- A fairing at the left foot of a sensor pedestal on a robot's deck. It carries three perforated sheets, 1.9 mm thick, that must lie flush in its faces.
- x counts outwards from a plane 0.5 mm off the pedestal's side, y to the rear from the robot's axis, z up from the deck.
- The front face runs from y = -14 at x = 0 to y = 5 at x = 162; the rear face from y = 28 to y = 100. The sloping face falls from z = 122 at x = 0 to the deck at x = 162.
- The deck ends at x = 154.5. A strut stands in front, its rear face at y = -1.5, from about x = 120 outwards.
- The deck has holes for 3.5 mm tapping screws from below at (7, 7), (125, 8) and (125, 76). The screws reach 14 mm above the deck.
- Another 3.5 mm tapping screw holds the deck down at (147.5, 96.1). It's driven from above once the fairing is on the deck; its head is 6.7 mm across and 2.9 mm high.
- Hands may push it with 30 N.
- Needed: 5 a year.

Three faces meet at odd angles, and each needs a recess for its sheet. Folded metal would need several skew bends and open seams, and five a year pay for no mould. Sintered PA12 gives the whole form in one piece.

It's a hollow shell with 4 mm walls, open below, so loose powder falls out. Each face has a rim 5 mm wide, then a recess 1.9 mm deep with a ledge 5 mm wide to bond the sheet on. Inside the ledge the face is open, which saves material behind the perforation.

The slope would run out to a feather edge at x = 162, beyond the deck. I cut it off at 154 mm, where it's still 6 mm high. The slanting front face passes about 1.5 mm behind the strut.

A plain rear face wouldn't clear the deck's own screw at (147.5, 96.1). It passes 2.3 mm from the screw's axis, and the head, 3.3 mm in radius, would run 1 mm into the rim. So an upright groove of 9 mm diameter runs round that axis, through the full height of the rear face so that the screw can be driven; 1.8 mm of the wall stays. The groove takes the outer tip of the rear recess too. With 0.4 mm of play in the recess, the rear sheet would reach 1.3 mm into the groove, so I ask the sheet's designer to cut its tip back 2 mm.

Three bosses of 9 mm diameter stand over the deck's holes, with 2.8 mm pilots 15 mm deep for the screws.

The part in CadQuery (millimetres):

```python
"""Left buttress."""

from math import dist, hypot
import cadquery as cq

PERF_T = 1.9
TAPPING_PILOT = 2.8
TAPPING_DEPTH = 15
LEAD_IN = 0.5
WING_H = 122
WING_RUN = 162
WING_L = 154
WING_FRONT, WING_REAR = (-14, 5), (28, 100)  # y at the root and at the tip
WING_WALL, WING_EDGE, WING_LEDGE = 4, 5, 5
WING_SCREWS = [(7, 7), (125, 8), (125, 76)]
WING_GROOVE, WING_GROOVE_D = (147.5, 96.1), 9  # round the deck's own screw


def inward_normals(outline):
    return [((a[1] - b[1]) / dist(a, b), (b[0] - a[0]) / dist(a, b)) for a, b in zip(outline, outline[1:] + outline[:1])]


def inset(outline, by):
    """A closed run of points moved to its left: inward, if it goes round counter-clockwise."""
    normals = inward_normals(outline)
    moved = []
    for (x, y), m, n in zip(outline, normals[-1:] + normals[:-1], normals):
        reach = by / (1 + m[0] * n[0] + m[1] * n[1])
        moved.append((x + (m[0] + n[0]) * reach, y + (m[1] + n[1]) * reach))
    return moved


def facet(*points):
    """Plane and flat outline of a buttress's face, from its corners, counter-clockwise from outside."""
    a, b, c = (cq.Vector(*p) if isinstance(p, tuple) else p for p in points[:3])
    plane = cq.Plane(origin=a, xDir=b - a, normal=(b - a).cross(c - a))
    return plane, [plane.toLocalCoords(cq.Vector(p)).toTuple()[:2] for p in points]


def wedge(outline, length, drop=0):
    """The plan outline raised to the slope, lowered by drop, and cut off at length."""
    side = [(0, 0), (length, 0), (length, WING_H * (1 - length / WING_RUN) - drop), (0, WING_H - drop)]
    profile = cq.Workplane("XZ").polyline(side).close().extrude(WING_RUN, both=True)
    return cq.Workplane("XY").polyline(outline).close().extrude(WING_H).intersect(profile)


WING_RIDGE = [cq.Vector(0, y, WING_H) for y in (WING_FRONT[0], WING_REAR[0])]
WING_TOE = [top + (cq.Vector(WING_RUN, y, 0) - top) * (WING_L / WING_RUN) for top, y in zip(WING_RIDGE, (WING_FRONT[1], WING_REAR[1]))]
FACETS = {
    "front": facet((0, WING_FRONT[0], 0), (WING_RUN, WING_FRONT[1], 0), WING_RIDGE[0]),
    "slope": facet(*WING_TOE, *reversed(WING_RIDGE)),
    "rear": facet((WING_RUN, WING_REAR[1], 0), (0, WING_REAR[0], 0), WING_RIDGE[1]),
}

plan = [(0, WING_FRONT[0]), (WING_RUN, WING_FRONT[1]), (WING_RUN, WING_REAR[1]), (0, WING_REAR[0])]
room = wedge(inset(plan, WING_WALL), WING_L - WING_WALL, drop=WING_WALL * hypot(WING_H, WING_RUN) / WING_RUN)
buttress = wedge(plan, WING_L).cut(room)

for plane, outline in FACETS.values():
    # recess for the facet
    recess = cq.Workplane(plane).polyline(inset(outline, WING_EDGE)).close().extrude(-PERF_T)
    window = (
        cq.Workplane(plane)
        .polyline(inset(outline, WING_EDGE + WING_LEDGE))
        .close()
        .extrude(-WING_WALL - LEAD_IN)
    )
    buttress = buttress.cut(recess).cut(window)

screws = cq.Workplane("XY").pushPoints(WING_SCREWS)
buttress = buttress.union(screws.circle(WING_WALL + LEAD_IN).extrude(TAPPING_DEPTH))
buttress = buttress.cut(screws.circle(TAPPING_PILOT / 2).extrude(TAPPING_DEPTH))

# the deck's own screw is driven from above through this groove
buttress = buttress.cut(cq.Workplane("XY").center(*WING_GROOVE).circle(WING_GROOVE_D / 2).extrude(WING_H))

result = buttress
```
